The door half of a concealed hinge is a drawn cup with two pivots, 5 mm apart and parallel. I'd like one part to serve as the whole upper pivot and the near half of the lower one.

Measured from the cup's middle plane:
- Walls: inner faces at 6.6 mm on each side, 0.8 mm thick, with 2.6 mm holes for both pivots.
- Upper pivot: carries a link 6 mm wide in the middle, with 2.6 mm eyes.
- Lower pivot, near side: carries one cheek of another link, from 5.4 to 6.4 mm, with a 2.6 mm hole.
- The 6 mm link sweeps across the lower pivot's line as the door shuts, so nothing may be there within 3.5 mm of the middle.
- Outside the near wall there are 5 mm before the wood midway between the pivots, and 3.5 mm at the upper one.

It goes in from the near side, by machine, and must never work out. Load on the upper pivot: up to 570 N. 2,000,000 a year; kitchen air.

Bent wire does both jobs: a U with legs 5 mm apart, one long and one short. The bow holds the two legs in position and stops them turning, and only the long leg's tip needs fixing.

The wire is 2.5 mm. The long leg is loaded in the middle of a 13.2 mm span: 285 N × 5.1 mm / 1.53 mm³ = 950 MPa. So the material is 23MnB4, induction-hardened and tempered between the walls to yield near 1,200 MPa. The tip stays soft and is staked to 3.2 mm across and 0.5 mm high outside the far wall.

The short leg reaches 2.2 mm in from the wall's inner face. It ends 4.4 mm from the middle, 1 mm past the cheek and clear of the sweeping link. The bow's inside radius is 1.25 mm, half the wire, which bends safely; it stands 3.75 mm outside the wall. The pin is nickel-plated and baked, since plating can make hardened steel brittle.

Both legs get a 0.3 mm chamfer at the end. With only 0.05 mm of room all round in the 2.6 mm holes, square ends can catch on the edges as the machine pushes them in; chamfered ones still enter a hole that is up to 0.35 mm off. The short leg keeps its full thickness for 0.7 mm past the cheek. Staking flattens the long leg's chamfer, so the model shows only the short leg's.

CAD program (CadQuery, mm):

```python
"""U-pin, with its tip staked.

Y runs along the legs towards the far wall, from the near wall's outer face,
7.4 mm from the cup's middle plane. The short leg (lower pivot) is at X = 0.
"""

import cadquery as cq

PIN_PITCH = 5
PIN_D = 2.5
CUP_T = 0.8
THROAT = 6.6
PIN_GRIP = 2 * (THROAT + CUP_T)
STUB_L = 2.2
STAKE_D = 3.2
STAKE_H = 0.5
LEAD_IN = 0.3  # chamfer on both legs' ends; staking flattens the long leg's


def u_wire(leg):
    path = (
        cq.Workplane("XY")
        .moveTo(0, CUP_T + STUB_L)
        .lineTo(0, 0)
        .threePointArc((PIN_PITCH / 2, -PIN_PITCH / 2), (PIN_PITCH, 0))
        .lineTo(PIN_PITCH, leg)
    )
    return (
        cq.Workplane("XZ", origin=(0, CUP_T + STUB_L, 0))
        .circle(PIN_D / 2)
        .sweep(path)
        .edges(cq.NearestToPointSelector((0, CUP_T + STUB_L, 0)))  # short leg's end
        .chamfer(LEAD_IN)
    )


stake = (
    cq.Workplane("XZ", origin=(PIN_PITCH, PIN_GRIP, 0))
    .circle(STAKE_D / 2)
    .extrude(-STAKE_H)
)

result = u_wire(PIN_GRIP).union(stake)
```
